- The long member between shoulder and elbow of a palletizing arm.
- It is bonded over a round spigot at each end, Ø109.6 mm, with 0.4 mm on the diameter for the adhesive. The shoulders on which it seats are 558 mm apart.
- Each spigot also has four radial M5 threads at 90° spacing: 73 mm from the lower shoulder, 47 mm from the upper.
- A clamp band for a conduit, 24 mm wide, goes round the outside over each ring of screws, so no head may stand proud.
- Bending moment: up to 840 N·m, in a hard stop. Cables run inside.
- With 20 kg hung 1,575 mm beyond its lower end, its own bending may lower that load by 1.2 mm.
- Outside diameter up to 150 mm. 200 a year.

Sag decides the wall. The spigots fix a 110 mm bore, and a 5 mm wall makes it Ø120 mm with 2.99 million mm⁴. For 196 N on levers from 1,575 down to 1,017 mm, the tube's bending lowers the load by 196 x (1,575³ − 1,017³) / (3 x 69,000 x 2.99 million) = 0.9 mm. A 3 mm wall would give 1.6 mm and miss the limit; 4 mm would give 1.16 mm, with hardly any margin.

Strength is no issue. At the screw holes the section modulus is about 45,700 mm³, so 840 N·m gives 18 MPa before the holes' local peaks.

Cold-drawn 6061-T6 tube is sawn to 558 mm, and the eight holes are drilled and countersunk in a jig. The countersinks open to 12 mm, which sets the heads 0.4 mm below the surface and lets the bands lie flat. They go 3.25 mm deep, another reason against a thin wall. Black powder coat finishes the outside; the bore and both end faces are masked, so that the adhesive grips bare metal and the ends seat on it.

The part in build123d (millimetres):

```python
"""Upper arm tube."""

import math
from types import SimpleNamespace
from typing import NamedTuple
from build123d import *

J1_Z = 1283
UPPER_ARM = 825
GAP = 1  # running gap between a housing and what it turns
UPPER_TUBE = (120, 5)
LOWER_COLLAR = 22
UPPER_COLLAR = 32
UPPER_BAND_Z = (1598, 2036)
BOARD_T = 1.6
READER_GAP = 10
BOARD_GAP = 7


def joint_size(**sizes):
    """One size of joint. Its levels run along the axis from the housing's output face."""
    j = SimpleNamespace(**sizes)
    j.neck_d, j.port_d = j.d - 2, j.d - 3
    j.spline_z = j.flange_t - GAP
    j.roller_z = j.spline_z + j.spline_w
    j.hat_z = j.roller_z + j.roller_w
    j.case_z = j.hat_z + j.hat_t
    j.shoulder_z = j.case_z + j.case_t
    j.head_z = j.shoulder_z + j.shoulder_t
    j.stack_z = j.shoulder_z + 2 + j.turns
    j.plate_z = j.stack_z + j.stack + j.turns + 3
    j.brake_z = j.plate_z + 8
    j.encoder_z = j.brake_z + j.brake_h
    j.reader_z = j.encoder_z + READER_GAP
    j.board_z = j.reader_z + BOARD_T + BOARD_GAP
    j.case_pcd = round((j.case_d + j.stator_d) / 2)
    j.seat, j.bearing_d, j.bearing_w = j.bearing
    j.rotor_seat = j.seat + j.step
    j.journal = j.steady[0]
    return j


LARGE = joint_size(
    d=185, length=229, out=102, port=118, bulge=27, neck=20, edge=10, seam=179, slant=12,
    grooves=7, groove=(6, 4), groove_pitch=12, groove_x=16, cap_screw=(4, 35), cap_grip=27, boss=12,
    wall=6, port_t=20, pilot=90, bolt=6, dowel=(6, 16), inner_bolt=60, outer_bolt=35,
    ring_d=170, outer_pcd=158, inner_pcd=122, split=141, pitch_d=102, spline_d=136,  # size 40 gear
    flange_t=10, spline_w=17, roller_w=30, hat_t=4, case_t=8, shoulder_t=10, inner_seat=48,
    case_d=132, stator_d=115, rotor_d=68, stack=40, turns=9, case_screw=4, brake_d=96, brake_h=26,
    pin=(6, 28), steady=(25, 32, 4), lead_d=3.2, lead_hole=9.5, notch=20, bundle=13,
    bearing=(40, 62, 12), step=6, seal=(38, 50, 7), nose=36, bore=30, tube=(28, 22), disc_d=55)
MEDIUM = joint_size(
    d=158, length=214, out=97, port=95, bulge=25, neck=27, edge=8, seam=172, slant=9,
    grooves=6, groove=(6, 4), groove_pitch=11, groove_x=10, cap_screw=(4, 35), cap_grip=27, boss=12,
    wall=6, port_t=18, pilot=70, bolt=5, dowel=(5, 14), inner_bolt=50, outer_bolt=30,
    ring_d=142, outer_pcd=132, inner_pcd=100, split=117, pitch_d=81, spline_d=112,  # size 32 gear
    flange_t=9, spline_w=14, roller_w=24, hat_t=4, case_t=7, shoulder_t=9, inner_seat=39,
    case_d=110, stator_d=94, rotor_d=58, stack=38, turns=8, case_screw=4, brake_d=84, brake_h=24,
    pin=(5, 24), steady=(25, 32, 4), lead_d=2.8, lead_hole=8.5, notch=18, bundle=12,
    bearing=(40, 52, 7), step=4, seal=(38, 50, 7), nose=36, bore=30, tube=(28, 22), disc_d=55)
J2_Z = J1_Z + LARGE.out
J3_Z = J2_Z + UPPER_ARM
CLEAR = {3: 3.4, 4: 4.5, 5: 5.5, 6: 6.6, 8: 9, 10: 11, 12: 13.5, 16: 17.5}


class Holes(NamedTuple):
    """Like holes, sunk into a face against its normal."""
    face: Plane
    at: list
    d: float
    depth: float
    kind: str = "drilled"  # or tapped, reamed, flat (a counterbore) or sunk (with a countersink)
    blind: bool = False
    pitch: float = 0
    sink: float = 0
    point: float = 140

    @property
    def core(self):
        return round(self.d - self.pitch, 1) if self.kind == "tapped" else self.d - 0.5 * (self.kind == "reamed" and self.d >= 13)

    @property
    def drilled(self):
        return self.depth + self.blind * {"tapped": 2 * self.pitch, "reamed": 1}.get(self.kind, 0)

    def places(self, lift=0):
        return [self.face.location * Pos(x, y, lift) for x, y in self.at]


def facing(origin, normal, across):
    return Plane(origin=origin, z_dir=normal, x_dir=across)


def polar(r, degrees):
    return r * math.cos(math.radians(degrees)), r * math.sin(math.radians(degrees))


def outline(plane, points, radius=0):
    if sum(a[0] * b[1] - a[1] * b[0] for a, b in zip(points, [*points[1:], points[0]])) < 0:
        points = points[::-1]
    with BuildSketch(plane) as sketch:
        Polygon(*points, align=None)
        if radius:
            fillet(sketch.vertices(), radius)
    return sketch.sketch


def stepped(*steps):
    """(r, z) points of a run of diameters, given as z, d, z, d, ... z."""
    return [(d / 2, z) for z0, d, z1 in zip(steps[::2], steps[1::2], steps[2::2]) for z in (z0, z1)]


def half_section(outside, inside=None, broken=0.5):
    """Closes an outside and a bore, both listed upward, and chamfers the square outer corners."""
    ring = outside + (inside or [(0, outside[0][1]), (0, outside[-1][1])])[::-1]
    points = []
    for a, p, b in zip(ring[-1:] + ring, ring, ring[1:] + ring[:1]):
        before, after = Vector(p) - Vector(a), Vector(b) - Vector(p)
        if broken and p[0] and before.cross(after).Z > 0.99 * before.length * after.length:
            shortest = min(before.length, after.length)
            c = shortest if shortest < 0.7 else min(broken, 0.6 * shortest)
            points += [tuple(Vector(p) + way.normalized() * s)[:2] for way, s in ((before, -c), (after, c)) if c < way.length]
        else:
            points.append(p)
    return points


def turn(points, mode=Mode.ADD):
    revolve(outline(Plane.XZ, points), Axis.Z, mode=mode)


def drill(*patterns):
    for h in patterns:
        r, core = h.d / 2, h.core / 2
        above = 12 if h.kind == "flat" else 0
        wall = [(h.sink / 2, 0), (r, r - h.sink / 2)] if h.sink else [(r, above)]
        wall.append((r, -h.depth))
        if h.blind and h.kind != "flat":
            wall += [(core, -h.depth)] * (core < r) + [(core, -h.drilled)] * (h.drilled > h.depth)
        tip = -h.drilled - core * math.tan(math.radians(90 - h.point / 2)) * (h.blind and h.kind != "flat")
        with BuildPart(mode=Mode.PRIVATE) as cutter:
            turn([(0, above), *wall, (0, tip)])
        with Locations(*h.places()):
            add(cutter.part, mode=Mode.SUBTRACT)


def revolved(points, *patterns):
    with BuildPart() as piece:
        turn(points)
        drill(*patterns)
    return piece.part


UPPER_TUBE_Z = (J2_Z + LARGE.port + LOWER_COLLAR, J3_Z - MEDIUM.port - UPPER_COLLAR)
TUBE_SCREW_SUNK = 0.4


def round_about(d, z):
    """Four faces round a tube, at one level."""
    return [facing((*polar(d / 2, a), z), (*polar(1, a), 0), (0, 0, 1)) for a in range(0, 360, 90)]


def tube_holes(tube, levels):
    return [Holes(face, [(0, 0)], CLEAR[5], tube[1] + 0.5, "sunk", sink=11.2 + 2 * TUBE_SCREW_SUNK) for z in levels for face in round_about(tube[0], z)]


UPPER_TUBE_L = UPPER_TUBE_Z[1] - UPPER_TUBE_Z[0]
UPPER_TUBE_HOLES = tube_holes(UPPER_TUBE, [z - UPPER_TUBE_Z[0] for z in UPPER_BAND_Z])
tube = UPPER_TUBE
length = UPPER_TUBE_L
holes = UPPER_TUBE_HOLES

d, wall = tube

result = revolved(half_section(stepped(0, d, length), stepped(0, d - 2 * wall, length), 0), *holes)
```
